The elbow of a 10 kg robot joins two drives at right angles. From the level elbow axis, on the arm's centre plane, the forearm's roll axis runs forward 115 mm up. The elbow reducer (122 mm spigot, eight M6 on 133 mm) seats 144 mm to the side, and its 80 mm square motor lies on the elbow axis, reaching back past the centre plane. The roll reducer (90 mm spigot, eight M4 on 102 mm) seats 30 mm forward. Its gear, 62.5 mm over the teeth, runs in grease and is driven by a pinion 45 mm off the roll axis, from a motor on a removable plate 85 mm behind. Cables enter from the side, 166 mm up and 96 mm out, and pass through the roll axis. A 26 mm pin on the upper arm, 103 mm from the elbow axis, must meet stops 171° apart. Peaks: 412 Nm at the elbow, 98 Nm in roll. 150 a year.

The shoulder has to lift this part, so it is aluminium, A356 tempered to T6, sand-cast round two cores with walls of about 8 mm. Three sides are milled.

The housing's underside lies 45 mm above the elbow axis, 5 mm over the motor. A round barrel, 168 mm across, carries the elbow reducer, and a web joins it to the box above. Eight M6 at about 15 kN hold 8 · 15 · 0.15 · 66.5 = 1,200 Nm by friction, against 412.

Grease and wiring must not meet in the box. The roll gear gets a chamber of its own, 70 mm in bore, in a cast boss. Stepped bores in line with it take the reducer's O-ring and a shaft seal; a 37 mm seat holds the pinion's sealed bearing. M10 plugs above and below fill and drain it.

Two ribs on the barrel meet the stop pin.

CAD program (CadQuery, mm):

```python
"""Elbow housing."""

import math
import cadquery as cq

SIDES = (-1, 1)
DRAFT = 1.5  # sand castings, degrees
GAUGE = 4, 5  # across each arm joint two such holes line up at the axis's zero, and take the pins of the mastering gauge
LEAD = 0.5  # lead-in on bores and spigots
PITCH = {4: 0.7, 6: 1}
CORE = {4: 3.3, 6: 5, 10: 8.5}
REAM_STOCK, REAM_RUN = 0.3, 2  # the drill is this much smaller and deeper than the reamer
DOWEL_FIT = 0.02  # a dowel's hole is this much under its size where it is pressed, and over where it slips


def polar(r, angle, centre=(0, 0)):
    return centre[0] + r * math.cos(math.radians(angle)), centre[1] + r * math.sin(math.radians(angle))


def ring(n, pcd, start=0, centre=(0, 0)):
    return [polar(pcd / 2, start + 360 * k / n, centre) for k in range(n)]


def across(y, x=0, z=0):
    """A plane whose normal is +y."""
    return cq.Plane((x, y, z), (1, 0, 0), (0, 1, 0))


def along(x, y=0, z=0):
    """A plane whose normal is +x."""
    return cq.Plane((x, y, z), (0, 1, 0), (1, 0, 0))


def turned(profile, on):
    """Revolves (diameter, height) points about the plane's normal."""
    half = cq.Workplane(cq.Plane(on.origin, on.xDir, on.yDir * -1))
    return half.polyline([(d / 2, z) for d, z in profile]).close().revolve(360, (0, 0), (0, 1))


def sink_bores(steps, top, on):
    """Stepped bores (diameter, floor) down from top, each with its lead-in."""
    profile = [(0, top)]
    for d, floor in steps:
        profile += [(d + 2 * LEAD, top), (d, top - LEAD), (d, floor)]
        top = floor
    return turned([*profile, (0, top)], on)


def tapped(body, on, points, d, depth):
    """Cuts blind threads, whose drill goes three pitches deeper."""
    return body.copyWorkplane(cq.Workplane(on)).pushPoints(points).cboreHole(CORE[d], d, depth, depth + 3 * PITCH[d])


def gauge_hole(mouth, out):
    """A mastering hole in a rim, reamed down to the drill's point."""
    d, depth = GAUGE
    drill = round(d - REAM_STOCK, 1)
    return turned([(0, 0), (d, 0), (d, -depth), (drill, -depth), (0, -depth - 0.3 * drill)], cq.Plane(mouth, (0, 0, 1), out))


O_SEAT = (4, -1.2)
MILLED_PLAY = 0.12  # on seats too wide for the boring head

# cycloidal reducer, size 20
RV_OUTER, RV_PCD, RV_COUNT, RV_BODY, RV_OUT_Z = 145, 133, 8, 122, 32
# strain wave reducer, hollow, frame 25
WAVE_OUTER, WAVE_PCD, WAVE_COUNT, WAVE_BODY, WAVE_DEPTH = 115, 102, 8, 90, 27

ELBOW_RISE = 115
LEAN = 44
DIP = 3
BASE_DRAFT = 1
SEAL_SEAT = 7.5
A3_RANGE, A3_STOP_R = (-67, 104), 103
STOP_RING = 26
PILOT = 4
ARM_INNER = 172
BOSS_BORE = 36
GLAND_BOLT_PCD = 58
GLAND_D = 70
A3_SEAT = ARM_INNER + PILOT - RV_OUT_Z
A3_ON, A3_BARREL_D, A3_BARREL = across(A3_SEAT), 168, (114, 166)
ELBOW_X, ELBOW_W, ELBOW_Z, ELBOW_CORNER, ELBOW_WALL = (-85, 30), 158, (45, 208), (24, 50), 8
NOSE_D, NOSE_END, ROOM_FRONT = 142, 45, 3
BRIDGE, BRIDGE_HALF = [(70, 64), (150, 64), (146, 84), (120, 104), (96, 124), (70, 128)], 52
ELBOW_BOSS_AT, ELBOW_BOSS_END = (0, 166), 96
ROLL_GEAR_PITCH, ROLL_PINION_PITCH = 1.25 * 48, 1.25 * 24
ROLL_SWING = -35
ROLL_MOTOR = polar((ROLL_GEAR_PITCH + ROLL_PINION_PITCH) / 2, ROLL_SWING, (0, ELBOW_RISE))
ROLL_ON = along(ELBOW_X[1], 0, ELBOW_RISE)
REAR_BOLTS, REAR_PINS = [(-56, 185), (56, 185), (-64, 60), (0, 56), (68, 135)], [(0, 197), (-68, 125)]
A3_BORES = [(RV_OUTER + 3, 0), (RV_BODY + MILLED_PLAY, A3_BARREL[0] - A3_SEAT - 0.1)]
CHAMBER_D, CHAMBER_X, CHAMBER_BOSS, CHAMBER_REAR, DRAIN_Y = 70, -18, 102, -28, -22
A4_SEAL, PINION_BEARING = (25, 40, 7), (25, 37, 7)
ROLL_BORES = [(WAVE_OUTER + 3, 0), (WAVE_BODY + O_SEAT[0], O_SEAT[1]), (WAVE_BODY, -WAVE_DEPTH - 0.5), (CHAMBER_D, CHAMBER_X - ELBOW_X[1]),
              (A4_SEAL[1], CHAMBER_X - SEAL_SEAT - ELBOW_X[1]), (A4_SEAL[0] + 5, CHAMBER_REAR - ELBOW_X[1])]
PINION_ROOM, PINION_ROOM_ON = [(PINION_BEARING[1], CHAMBER_REAR)], cq.Plane((CHAMBER_REAR, *ROLL_MOTOR), (0, 1, 0), (-1, 0, 0))
A3_LUG_Y, A3_LUG_X, A3_LUG_HIGH = (147, 166), 108, (40, 14)  # two ribs on the A3 housing, whose undersides meet the A3 pin


def elbow_outline(inset=0):
    return (
        cq.Sketch()
        .push([(0, sum(ELBOW_Z) / 2)])
        .rect(ELBOW_W - 2 * inset, ELBOW_Z[1] - ELBOW_Z[0] - 2 * inset)
        .reset()
        .vertices("<Y")
        .fillet(ELBOW_CORNER[0] - inset)
        .reset()
        .vertices(">Y")
        .fillet(ELBOW_CORNER[1] - inset)
        .reset()
    )


def elbow_half(end):
    """The housing's body from x = 0 to its end, narrowing by the draft."""
    tip = elbow_outline(abs(end) * math.tan(math.radians(BASE_DRAFT)))
    return cq.Workplane("YZ").placeSketch(elbow_outline(), tip.moved(cq.Location((0, 0, end)))).loft(ruled=True)


def elbow_bridge():
    root = cq.Wire.makePolygon([cq.Vector(y, z, 0) for y, z in BRIDGE], close=True)
    tip = root.offset2D(-BRIDGE_HALF * math.tan(math.radians(4)), "intersection")[0].moved(cq.Location((0, 0, BRIDGE_HALF)))
    web = cq.Workplane(obj=cq.Solid.makeLoft([root, tip], True)).mirror("XY", union=True)
    return web.val().moved(cq.Location(along(0)))


def elbow_lug(end):
    slope = math.tan(math.radians(DRAFT))
    x, z = polar(A3_STOP_R, 270 - LEAN + DIP + end)
    sections = []
    for out, high in zip((0, A3_LUG_X), A3_LUG_HIGH):
        under = z + STOP_RING / 2 + (out - abs(x)) * slope
        section = cq.Sketch().push([(sum(A3_LUG_Y) / 2, under + high / 2)]).rect(A3_LUG_Y[1] - A3_LUG_Y[0] - 1.5 * out * slope, high)
        sections.append(section.reset().moved(cq.Location((0, 0, math.copysign(out, x)))))
    return cq.Workplane("YZ").placeSketch(*sections).loft()


def elbow_skin():
    skin = elbow_half(ELBOW_X[1]).faces(">X").edges().fillet(8).union(elbow_half(ELBOW_X[0]))
    skin = skin.union(turned([(0, 20), (NOSE_D - 2, 20), (NOSE_D - 4, NOSE_END), (0, NOSE_END)], along(0, 0, ELBOW_RISE)))
    skin = skin.union(elbow_bridge())
    skin = skin.union(turned([(0, A3_BARREL[0]), (RV_BODY - 20, A3_BARREL[0] + 1), (A3_BARREL_D - 24, A3_BARREL[0] + 4), (A3_BARREL_D, A3_BARREL[0] + 14),
                              (A3_BARREL_D, A3_BARREL[1]), (0, A3_BARREL[1])], across(0)))
    for end in A3_RANGE:
        skin = skin.union(elbow_lug(end))
    return skin.union(turned([(0, 10), (GLAND_D + 10, 10), (GLAND_D + 2, ELBOW_BOSS_END), (0, ELBOW_BOSS_END)], across(0, *ELBOW_BOSS_AT)))


def elbow_room():
    # ribs for the screws and dowels
    outline = elbow_outline(ELBOW_WALL + 1).push(REAR_BOLTS + REAR_PINS).circle(9, mode="s").reset()
    room = cq.Workplane(along(ELBOW_X[0])).placeSketch(outline).extrude(ROOM_FRONT - ELBOW_X[0])
    # the chamber's boss, with a foot for the pinion and the drain, and a rib for the filler
    boss = (
        cq.Sketch()
        .circle(CHAMBER_BOSS / 2)
        .push([(DRAIN_Y - 11 + ELBOW_W / 2, -ELBOW_RISE / 2)])
        .rect(ELBOW_W, ELBOW_RISE)
        .reset()
        .push([(0, ELBOW_RISE / 2)])
        .rect(20, ELBOW_RISE)
        .reset()
        .clean()
    )
    return room.cut(cq.Workplane(along(CHAMBER_REAR, 0, ELBOW_RISE)).placeSketch(boss).extrude(ROOM_FRONT - CHAMBER_REAR))


elbow = (
    elbow_skin()
    .cut(elbow_room())
    .cut(sink_bores(A3_BORES, A3_BARREL[1] - A3_SEAT, A3_ON))
    .cut(sink_bores(ROLL_BORES, NOSE_END - ELBOW_X[1], ROLL_ON))
    .cut(sink_bores(PINION_ROOM, 0, PINION_ROOM_ON))
)

# the reducers' screws
elbow = tapped(elbow, A3_ON, ring(RV_COUNT, RV_PCD, 180 / RV_COUNT), 6, 14)
elbow = tapped(elbow, ROLL_ON, ring(WAVE_COUNT, WAVE_PCD, 180 / WAVE_COUNT), 4, 10)

# the rear cover's screws and dowels; y points down on this plane
REAR_ON = cq.Plane((ELBOW_X[0], 0, 0), (0, 1, 0), (-1, 0, 0))
elbow = tapped(elbow, REAR_ON, [(y, -z) for y, z in REAR_BOLTS], 6, 14)
pin = 5 - DOWEL_FIT
elbow = (
    elbow.copyWorkplane(cq.Workplane(REAR_ON))
    .pushPoints([(y, -z) for y, z in REAR_PINS])
    .cboreHole(round(pin - REAM_STOCK, 1), pin, 8, 8 + REAM_RUN)
)

# the gland's screws, and the way in for the cables
GLAND_ON = across(ELBOW_BOSS_END, *ELBOW_BOSS_AT)
elbow = tapped(elbow, GLAND_ON, ring(3, GLAND_BOLT_PCD, -90), 4, 10)
elbow = elbow.copyWorkplane(cq.Workplane(GLAND_ON)).pushPoints([(0, 0)]).hole(BOSS_BORE - 4, 40)

# the drain and the filler: a plug's thread, and a port on into the chamber
for z, s, y in zip(ELBOW_Z, SIDES, (DRAIN_Y, 0)):
    port = abs(z - ELBOW_RISE) - CHAMBER_D / 2 + 2 + abs(y) / 2
    plug_on = cq.Plane((CHAMBER_X + 10, y, z), (1, 0, 0), (0, 0, s))
    elbow = elbow.copyWorkplane(cq.Workplane(plug_on)).pushPoints([(0, 0)]).cboreHole(CORE[10], 10, 14, port)

elbow = elbow.cut(gauge_hole((-A3_BARREL_D / 2, A3_BARREL[1] - 10, 0), (-1, 0, 0)))
elbow = elbow.cut(gauge_hole((NOSE_END - 7, -(NOSE_D / 2 - 1.6), ELBOW_RISE), (0, -1, 0)))

result = elbow
```
